- Holds a drone's battery down. It must click shut by itself when the battery is pushed in, and open with one finger.
- Zero point: on the cover's floor, midway between two shoulder screws; x points away from the battery, z up.
- Screws: at y = ±13.5, with shoulders 5 mm across and 4 mm high under 9 mm heads.
- Battery when home: top at z = -0.3, edge at x = -20, rounded at the top to a radius of 6 mm. It comes down from above. When its flange is still 22 mm over the floor, play in its guide lets that edge stand as far back as x = -17.7.
- Return spring: 8 mm across, 28 mm long when fitted. It bears on a post on the floor at x = 14.5, 7 mm wide and 8 mm high, and pushes toward the battery with 10 N, or 21 N after 14 mm more.
- Free floor behind: to x = 41.
- Load: 110 N upward from the battery if the aircraft is tipped over.
- Dust, spray, gloved hands.
- 1,000 a year.

A straight slide needs no pivot, and the two given screws can guide it. Slots 5.2 mm wide and 19 mm long give exactly 14 mm of travel on the 5 mm shoulders. The base is 3.8 mm thick under heads 4 mm up, so it slides with 0.2 mm of play.

At rest the nose reaches x = -32, about 12 mm over the battery; 6 mm of that lies past the round edge and bears on the flat top. Drawn back, it stands at x = -18 and is clear by 2 mm. From 1.5 mm up, its front slopes 15.8 mm in 20.5 mm of height, to x = -16.2, so a battery that comes down pushes it aside.

That holds for a battery that leans back in its guide, too, with its edge at x = -17.7. A slope of 14 mm in 22 mm, the same as the travel, would end at x = -19: the edge would land on the nose's flat top, 1.3 mm behind the slope, and the battery wouldn't go in. At 17 mm in 22 mm, the slope catches the edge with 1.5 mm to spare. The guide draws the battery forward as it sinks: at the slope's foot its edge stands at x = -18.6 at most, and the nose, pushed back to x = -18, lets it by.

The spring lies in a tunnel 9.4 mm wide under the spine, hidden from dirt and fingers. A fin 32 mm wide and 22 mm high at the tail suits a gloved finger.

Glass-filled nylon slides without grease and doesn't rust. Nose and spine are hollow from below, which keeps the sections even enough to mould. The front of the nose's hollow leans with the slope and leaves a wall of 2.7 mm; the hollow ends 6 mm under the top, where its core is still 1 mm wide.

CAD program (build123d, mm):

```python
"""Battery latch. A sprung slide. The battery pushes its ramp aside on the way in, and its nose then lies over the lid; a finger on the fin draws it back."""

from build123d import *

WALL = 2.5                                   # round the spring's tunnel
LATCH_Y = 13.5
LATCH_NOSE = -32
LATCH_TAIL = 23
LATCH_H = 22
LATCH_TRAVEL = 14
LATCH_SLOPE = 17                             # how far the nose's front leans back in LATCH_H of height: enough for a battery that leans in its guide
SPRING_FROM = -13.5
SPRING_D = 8
BOTH = (-1, 1)


def oblong(length, width, radius=0, x=0, y=0):
    return [(x + a * length / 2, y + b * width / 2, radius) for a, b in ((1, 1), (-1, 1), (-1, -1), (1, -1))]


def rounded(corners):
    """A plane outline through corners (x, y) or (x, y, radius)."""
    with BuildSketch() as outline:
        with BuildLine():
            Polyline(*[c[:2] for c in corners], close=True)
        make_face()
        for x, y, radius in (c for c in corners if len(c) > 2 and c[2]):
            fillet(outline.vertices().sort_by_distance((x, y, 0))[0], radius)
    face = outline.sketch.face()
    return face if face.normal_at().Z > 0 else -face


def prism(corners, low, high, draft=0):
    """An outline drawn from one height to another, leaning in by draft on the way."""
    with BuildPart() as body:
        with BuildSketch(Plane.XY.offset(low)):
            add(rounded(corners))
        extrude(amount=high - low, taper=draft)
    return body.part


LATCH_T = 3.8
LATCH_PIN = 5
SPINE_W = SPRING_D + 6.4
SPINE_H = SPRING_D + 3.5


def latch_hollows():
    """The room under its nose, and the spring's tunnel."""
    wide, back = SPINE_W - 2 * WALL, SPRING_FROM - WALL
    with BuildPart() as hollows:
        add(prism(oblong(back - LATCH_NOSE - 5, wide, 1, (back + LATCH_NOSE + 5) / 2), -1, LATCH_H - 6, 1))   # its core's tip stays 1 wide
        split(bisect_by=Plane((LATCH_NOSE + 5, 0, 3.5), z_dir=(-LATCH_H, 0, LATCH_SLOPE)), keep=Keep.BOTTOM)
        add(prism(oblong(LATCH_TAIL - WALL - SPRING_FROM, wide, 0.5, (LATCH_TAIL - WALL + SPRING_FROM) / 2), -1, SPINE_H - WALL, 0.5))
    return hollows.part


front = LATCH_NOSE + LATCH_TRAVEL - 1
with BuildPart() as part:
    add(prism(oblong(SPRING_FROM - LATCH_NOSE, SPINE_W, 1, (SPRING_FROM + LATCH_NOSE) / 2), 0, LATCH_H, 1))
    add(prism(oblong(LATCH_TAIL - front, SPINE_W, 1, (LATCH_TAIL + front) / 2), 0, SPINE_H, 1))
    split(bisect_by=Plane((LATCH_NOSE, 0, 1.5), z_dir=(-LATCH_H, 0, LATCH_SLOPE)), keep=Keep.BOTTOM)
    add(prism(oblong(LATCH_TAIL - front, 2 * LATCH_Y + 13, 3, (LATCH_TAIL + front) / 2), 0, LATCH_T, 1))
    add(prism(oblong(3, 2 * LATCH_Y + 5, 1, LATCH_TAIL - 2), LATCH_T - 1, LATCH_H, 1))
    add(latch_hollows(), mode=Mode.SUBTRACT)
    with BuildSketch():
        with Locations(*[(-LATCH_TRAVEL / 2, s * LATCH_Y) for s in BOTH]):
            SlotOverall(LATCH_TRAVEL + LATCH_PIN, LATCH_PIN + 0.2)
    extrude(amount=LATCH_T, mode=Mode.SUBTRACT)

result = part.part
```
